A controller box on a forestry machine needs a seal between its rim and its flat lid. Measured from the centre of the opening, the rim is 215.9 x 101.6 mm outside and the opening is 180 x 93.6 mm with 10 mm corners. Four M4 lid screws stand at ±99.95 and ±42.8 mm, each inside a steel washer 10 mm across and 1 mm thick, which holds lid and rim exactly 1 mm apart. The box hangs under a hood among hydraulic valves and sees rain, condensation, vibration and some oil mist; 150 seals are needed a year.

The gap is fixed at 1 mm, so the seal must be soft enough to close to it without bending the lid between four small screws. I use a soft closed-cell NBR/PVC foam 1.5 mm thick, which the washers let squeeze by a third. Closed cells keep water from wicking through. The mist from the valves reaches the seal's outer edge, and mineral oil would swell an EPDM foam; NBR/PVC resists it. The seal should still be looked at whenever the lid is off.

The outline follows the rim and the opening. That leaves 4 mm of foam along the sides and 18 mm at the ends. Holes of 10.4 mm clear the washers, so no foam is trapped under them. Between each hole and the rounded corner of the opening 5.6 mm of foam remains, so the seal runs unbroken inside the screws. At 150 a year it is cut from sheet by a plotter's knife, without a die; a laser would free hydrogen chloride from the PVC.

The model, in CadQuery:

```python
"""Lid gasket."""

import cadquery as cq

CASE_L = 215.9
CASE_W = 101.6
CASE_WALL = 4
CASE_R = 10
CASE_POST = 8
GASKET_T = 1.5  # closed-cell NBR/PVC foam, for the oil mist; cut by knife, never by laser
LID_SPACER = (10, 5.3, 1)
BOARD_L = 174

CASE_SCREWS = [(x * (CASE_L / 2 - CASE_POST), y * (CASE_W / 2 - CASE_POST)) for x in (1, -1) for y in (1, -1)]
CASE_ROOM = (BOARD_L + 6, CASE_W - 2 * CASE_WALL)

room = cq.Workplane("XY").rect(*CASE_ROOM).extrude(GASKET_T).edges("|Z").fillet(CASE_R)

result = (
    cq.Workplane("XY")
    .rect(CASE_L, CASE_W)
    .extrude(GASKET_T)
    .edges("|Z")
    .fillet(3)
    .cut(room)
    .faces(">Z")
    .workplane(origin=(0, 0, GASKET_T))
    .pushPoints(CASE_SCREWS)
    .hole(LID_SPACER[0] + 0.4)
)
```
